Warm air leaves a benchtop chiller through its sides, and this panel closes the right one. Sizes are in mm: x back from the cabinet's front, y out from the centreline, z up from the bench.

- Base: deck at z 20, edge at y 182.4, with slots of 2.4 × 11 at x 46.4 and 611.4, y 167.
- Bulkhead: rear face x 45.8, M4 screw at y 168, z 490. At z 100 and 300 other screws' heads, 9 mm across, stand on it at y 168.
- Rear panel: flange face at x 612, M4 screw from behind at y 168, z 490.
- The lid's edge is at z 514.
- Open at least 0.045 m² behind the fan, whose motor ends at x 222. No finger may pass.
- With the lid off, a technician should free the panel with two screws. An earth lead plugs in near the top, at x 125.
- Keep within y 210.
- Build rate: 3,000 a year.

Two screws have to hold the whole side, so the lower edge hooks in. Two tongues, 8 mm long, drop into the base's slots, and the panel comes off when it is raised 9 mm and drawn outwards. One screw at each end then holds the top. The rear one comes from behind, so that flange has a clinch nut.

The end flanges are 23 mm deep at the screws and the tongues. Between z 50 and 472 they are cut back to 9 mm, which clears the screw heads on the bulkhead by 2.5 mm. The top lip is also 9 mm, but 20 mm from x 110 to 485, which gives the earth stud a seat.

Air leaves through 160 slots of 62 × 4.8 mm, about 293 mm² each: 160 × 293 = 0.047 m². At 4.8 mm they stop a finger. They begin at x 306.5, behind the fan's motor.

The panel is 1.2 mm DC01 steel. One slot tool on the turret makes the pattern, and bending and powder coating follow. The coat is masked round the earth stud, under the lip, so that the earth tab meets bare steel.

The part in CadQuery (millimetres):

```python
"""Right panel. It lies on the side of negative y, so the brief's y has a minus sign here."""

import cadquery as cq

L = 655
HW = 184
H = 514
SKIRT = 1
T, R = 1.2, 2  # panel sheet, inside bend radius
BEND = R + T
CLINCH = {4: (5.4, 7.9, 2), 6: (8.7, 11, 4)}  # self-clinching nuts: hole, body, height
DECK = 20
BULK, WRAP = 44.6, L - 43  # front face of the bulkhead, front edge of the rear panel
BACK = BULK + T
EAR = 23
EAR_Y = 168
EAR_Z = 490
LIP = 9
TONGUE = (162, 172)
VENT_X, VENT_Z, VENT_L, VENT_W, VENT_PITCH, VENT_BLOCK, VENT_COLUMN = 337.5, 461, 62, 4.8, 9.2, 76, 75
EARTH = (125, -171, H)  # the stud's foot


def block(x, y, z):
    return cq.Workplane(origin=(min(x), min(y), min(z))).box(
        abs(x[1] - x[0]), abs(y[1] - y[0]), abs(z[1] - z[0]), centered=False
    )


def vents(columns, blocks=range(5)):
    return [(u, VENT_Z - b * VENT_BLOCK - k * VENT_PITCH) for u in columns for b in blocks for k in range(8)]


# side sheet with an ear bent in at each end
ears = (
    block((BACK, WRAP), (-HW, EAR - HW), (DECK, H - BEND))
    .edges("|Z and <Y").fillet(BEND)
    .cut(
        block((BACK + T, WRAP - T), (T - HW, EAR - HW), (DECK, H - BEND))
        .edges("|Z and <Y").fillet(R)
    )
    .cut(block((BACK, WRAP), (LIP - HW, 0), (50, EAR_Z - 18)))
)

# the same sheet with its lip bent in at the top
lip = (
    block((BACK + BEND, WRAP - BEND), (-HW, LIP - HW), (SKIRT, H))
    .edges("|X and <Y and >Z").fillet(BEND)
    .cut(
        block((BACK + BEND, WRAP - BEND), (T - HW, LIP - HW), (SKIRT, H - T))
        .edges("|X and <Y and >Z").fillet(R)
    )
)

panel = (
    ears.union(lip)
    .union(block((BACK, WRAP), (-HW, T - HW), (SKIRT, DECK - 2)))
    .union(block((110, 485), (LIP - HW, 20 - HW), (H - T, H)))
)
for x in (BACK, WRAP - T):
    panel = panel.union(block((x, x + T), [-y for y in TONGUE], (DECK - 8, DECK)))

# screw holes through the ears, then the holes for the clinch nut and the earth stud
panel = (
    panel
    .cut(cq.Workplane("YZ").center(-EAR_Y, EAR_Z).circle(4.8 / 2).extrude(L))
    .cut(cq.Workplane("YZ", origin=(WRAP, -EAR_Y, EAR_Z)).circle(CLINCH[4][0] / 2).extrude(-T))
    .cut(cq.Workplane("XY", origin=EARTH).circle(4 / 2).extrude(-T))
)

slots = (
    cq.Workplane("XZ", origin=(0, -HW, 0))
    .pushPoints(vents([VENT_X + k * VENT_COLUMN for k in range(4)]))
    .slot2D(VENT_L, VENT_W)
    .extrude(-T)
)

result = panel.cut(slots)
```
